- Main beam of a transfer gantry; it carries the rail on which a 17 kg carriage runs. Indoors, some oil mist. One a year.
- Datum: left end, centre line, underside.
- On top: a rail 23 mm wide and 1,370 long from the left end, 15 mm behind the centre line, with 23 M6 screws at 60 mm pitch from x = 35.
- Underneath: four legs, 20 mm along the beam and 60 across, centred at x = 10, 402, 714 and 1,390. The last has two M5 threads in its top, 15 mm either side of the centre line.
- Front face, mid-height: four M6 screws per leg at 25 mm pitch.
- Underneath: ties at x = 150, 530, 890 and 1,250, with M6 screws 15 mm either side of the centre line.
- Rear face, mid-height: M6 at x = 115, 385 and 655.
- Sag under the carriage: 0.5 mm at most.

Fifty M6 fixings lie on lines 15 mm off the centre or at mid-height. A 60 x 30 slotted profile has a slot on every one of those lines, so slot nuts replace fifty tapped holes. I saw it from anodised 6063-T6 stock to 1,400 mm, flush with the outer faces of the end legs.

The longest bay is 676 mm. With about 51,000 mm⁴, the section sags 167 N x 676³ / (48 x 69,000 x 51,000) = 0.3 mm, and the steel rail only stiffens it.

The only drilling is at x = 1,390: two 5.5 mm holes right through for the M5 screws. An M5 head is 8.5 mm across and the slot's mouth 8.2, so each hole is opened to 9 mm for the first 3 mm. The head then drops into the slot.

CAD program (build123d, mm):

```python
"""Rear beam. Its left end is x = 0, its centre line y = 0 and its mid-height z = 0, 15 mm above the underside."""

from build123d import *

RIGHT = (1, 0, 0)
UP = (0, 0, 1)
BOTH = (-1, 1)
HANGING = (Align.CENTER, Align.CENTER, Align.MAX)
CLEARANCE = {3: 3.4, 4: 4.5, 5: 5.5, 6: 6.6, 8: 9.0}
CELL = 30
SLOT = [(4.1, 0), (4.1, 2), (8.25, 2), (8.25, 5.4), (4.4, 9.2)]  # half width, depth
HOLLOW = [(5.2, 13.2), (5.2, 8.9), (9.6, 4.5), (9.6, -4.5), (5.2, -8.9), (5.2, -13.2)]  # between two cells
LIP_HOLE_D, LIP_HOLE_DEPTH = 9, 3  # lets an M5 head into the slot
CORE_D, CORNER_HOLE_D, CORNER_HOLE_IN, PROFILE_R = 6.8, 4, 3.4, 2
LEG_T = 20
REAR_L = 1400


def facing(point, way, along=None):
    """A place whose z points that way, and whose x points along."""
    return Plane(point, x_dir=along, z_dir=way).location


def mirrored(half):
    """A whole outline from its right half."""
    return half + [(-u, v) for u, v in reversed(half)]


def holes(points, way, d, depth):
    """Plain holes into the face that looks that way."""
    with Locations(*[facing(p, way) for p in points]):
        Cylinder(d / 2, depth, align=HANGING, mode=Mode.SUBTRACT)


def profile_section(cells):
    """30 x 30 or 60 x 30 slotted profile, across X."""
    centres = [(k - (cells - 1) / 2) * CELL for k in range(cells)]
    mouths = [((u, s * CELL / 2), 90 + 90 * s) for u in centres for s in BOTH] + [((s * cells * CELL / 2, 0), 90 * s) for s in BOTH]
    with BuildSketch(Plane.YZ) as section:
        RectangleRounded(cells * CELL, CELL, PROFILE_R)
        with Locations(*[Location(point, turn) for point, turn in mouths]):
            Polygon(*mirrored(SLOT), align=None, mode=Mode.SUBTRACT)
        with Locations(*[(u, 0) for u in centres]):
            Circle(CORE_D / 2, mode=Mode.SUBTRACT)
        with GridLocations(cells * CELL - 2 * CORNER_HOLE_IN, CELL - 2 * CORNER_HOLE_IN, 2, 2):
            Circle(CORNER_HOLE_D / 2, mode=Mode.SUBTRACT)
        if cells == 2:
            Polygon(*mirrored(HOLLOW[::-1]), align=None, mode=Mode.SUBTRACT)
    return section.sketch


def beam_holes(length):
    """Through both upper slots, for the screws into the leg at the beam's right end."""
    return [(length - LEG_T / 2, s * CELL / 2, CELL / 2) for s in BOTH]


length = REAR_L

with BuildPart() as beam:
    extrude(profile_section(2), length, dir=RIGHT)
    holes(beam_holes(length), UP, CLEARANCE[5], CELL)
    holes(beam_holes(length), UP, LIP_HOLE_D, LIP_HOLE_DEPTH)

result = beam.part
```
